Inside the robot's camera case, two camera modules and an encoder board need a common carrier, which must also lead their 6 W into the case's metal walls.

Datum: the carrier's rear face on the case's axis; z ahead, y up.

- Modules, in front: 32 mm square, on bosses 4 mm high; centres at x = ±20, y = 5, each with M3 threads 13 mm above and below.
- Encoder, behind: M3 threads at x = 0, y = 23 and −7.
- Two M4 spacers hold the carrier from behind, at x = ±18, y = 0.
- Leads pass through at x = 0, y = −19, in a grommet for a 12 mm hole.
- Case inside: 89 mm wide and 80 mm high here, with well-rounded corners; side walls 44.9 mm from the axis at z = 22. Soft heat pads, 30 × 25 × 4 mm, are available.

The case is sealed and slides on from behind. 300 a year.

Heat has to leave sideways, so the carrier is a plate with a wing bent up at each side, lying along the case's walls. Aluminium 5052-H32, 3 mm thick, conducts well and bends without cracking. It is laser-cut and left bare, as the case is sealed.

The wings' outer faces are 41.5 mm from the axis. That leaves 3.4 mm to the wall, so a 4 mm pad is squeezed by 0.6 mm and takes up the case's tolerance. With 3 W through each pad, the drop is 3 × 0.0034/(3 × 0.00075) = 4.5 K for a pad of 3 W/mK. The wings are 30 mm wide, like the pads, and 36 mm high.

The middle of the plate is 66 × 60 mm with 12 mm corners, inside the case's rounded section. It has 3.4 mm holes for modules and encoder, two 5.4 mm holes for clinch nuts on the spacers, and the 12 mm hole for the leads.

The model, in CadQuery:

```python
"""Camera chassis. Its two wings lie along the case's sides, and lead the heat into them through soft pads."""

import cadquery as cq

SIDES = (1, -1)
CLEAR = {2.5: 2.9, 3: 3.4, 4: 4.5, 5: 5.5, 6: 6.6}
CLINCH = {4: (5.4, 7.9, 2), 5: (6.4, 8.7, 2), 6: (8.7, 11, 4)}  # self-clinching nuts: hole, body, height
HEAD_T = 3
EYE_X = 20
EYE_UP = 5


def bent(half, height, t, width):
    """Upright U of sheet of thickness t, with inner bend radius t; centred across y."""
    outer = (
        cq.Workplane("XY")
        .box(2 * half, width, height, centered=(True, True, False))
        .edges("|Y and <Z")
        .fillet(2 * t)
    )
    inner = (
        cq.Workplane("XY", origin=(0, 0, t))
        .box(2 * (half - t), width, height - t, centered=(True, True, False))
        .edges("|Y and <Z")
        .fillet(t)
    )
    return outer.cut(inner)


FORK_SCREWS = [(18, 0), (-18, 0)]
MODULE_SCREWS, CHASSIS_HOLE = [(s * EYE_X, EYE_UP + v) for s in SIDES for v in (13, -13)], (0, -19)
ENCODER_Y = 8
ENCODER_SCREWS = [(0, ENCODER_Y + 15), (0, ENCODER_Y - 15)]
WING_X, WING_L, HEAT_PAD = 41.5, 36, (30, 25, 4)

result = (
    cq.Workplane("XY")
    .rect(66, 60)
    .extrude(HEAD_T)
    .edges("|Z")
    .fillet(12)
    .union(bent(WING_X, WING_L, HEAD_T, HEAT_PAD[0]))
    .pushPoints(FORK_SCREWS)
    .circle(CLINCH[4][0] / 2)
    .cutThruAll()
    .pushPoints(MODULE_SCREWS + ENCODER_SCREWS)
    .circle(CLEAR[3] / 2)
    .cutThruAll()
    .pushPoints([CHASSIS_HOLE])
    .circle(12 / 2)
    .cutThruAll()
)
```
